A removable black cover panel closes an opening in a robot's white shell. Two of these parts, fixed behind the panel, keep its top edge from being pulled outward. The panel is unscrewed at its foot, swung out and dropped free.

- Datum: the panel's flat back, z = 0, with z pointing outward. The panel is PC-ABS and must show no fixing on its front.
- The shell wall, 3 mm thick, lies directly behind the panel.
- The top edge of the shell's opening is 2 mm above the part's origin. Below that edge the space behind the panel is free.
- The part must enter by an upward slide of no more than 7 mm.
- A hand may pull the panel's top edge outward with 50 N, shared by two parts.
- 4,000 a year, for indoor use.

The panel's front must stay clean, so the hook is bonded, and PC-ABS joins to PC-ABS with solvent cement. At 4,000 a year it is injection moulded.

The foot is 20 x 18 mm, which gives about 350 mm² of glue for a 25 N pull. It is 3.5 mm thick and leaves 0.1 mm for the glue line. The tongue therefore starts 3.6 mm behind the panel: the 3 mm wall plus 0.6 mm of play, so it slides in easily.

The tongue rises 6 mm above the foot. The opening's edge is 2 mm up, so about 4 mm of overlap remains, and a short downward move frees it. It is 2.5 mm thick: 25 N at 4 mm from the foot bends it with 100 N mm, or about 5 MPa. It also runs 4 mm back over the foot to root it.

Both blocks taper by 2 degrees away from one parting plane between them, so the mould needs no slides.

The part in FreeCAD (millimetres):

```python
"""Panel hook."""

import math

import FreeCAD as App
import Part
from FreeCAD import Vector

WALL = 3
HOOK_W = 20
HOOK_FOOT = 18
HOOK_NECK = 4
HOOK_TONGUE = 6
HOOK_T = 2.5
HOOK_PLAY = 0.6
BOND = 0.1  # glue line


def rounded_rectangle(y_min, y_max, z, inset=0):
    """Outline HOOK_W wide with corners of radius 1, moved inwards by inset."""
    r = 1 - inset
    x = HOOK_W / 2 - inset
    y0 = y_min + inset
    y1 = y_max - inset
    up = Vector(0, 0, 1)
    return Part.Wire([
        Part.makeLine(Vector(x, y0 + r, z), Vector(x, y1 - r, z)),
        Part.makeCircle(r, Vector(x - r, y1 - r, z), up, 0, 90),
        Part.makeLine(Vector(x - r, y1, z), Vector(-x + r, y1, z)),
        Part.makeCircle(r, Vector(-x + r, y1 - r, z), up, 90, 180),
        Part.makeLine(Vector(-x, y1 - r, z), Vector(-x, y0 + r, z)),
        Part.makeCircle(r, Vector(-x + r, y0 + r, z), up, 180, 270),
        Part.makeLine(Vector(-x + r, y0, z), Vector(x - r, y0, z)),
        Part.makeCircle(r, Vector(x - r, y0 + r, z), up, 270, 360),
    ])


def tapered_block(y_min, y_max, z, amount, taper):
    """Rounded block from z to z + amount, narrowing by taper degrees."""
    inset = abs(amount) * math.tan(math.radians(taper))
    return Part.makeLoft([
        rounded_rectangle(y_min, y_max, z),
        rounded_rectangle(y_min, y_max, z + amount, inset),
    ], True, True)


z_hook = -WALL - HOOK_PLAY
foot = tapered_block(-HOOK_FOOT, 0, z_hook, WALL + HOOK_PLAY - BOND, taper=2)
tongue = tapered_block(-HOOK_NECK, HOOK_TONGUE, z_hook, -HOOK_T, taper=2)
hook = foot.fuse(tongue).removeSplitter()

result = hook
Part.show(result)
```
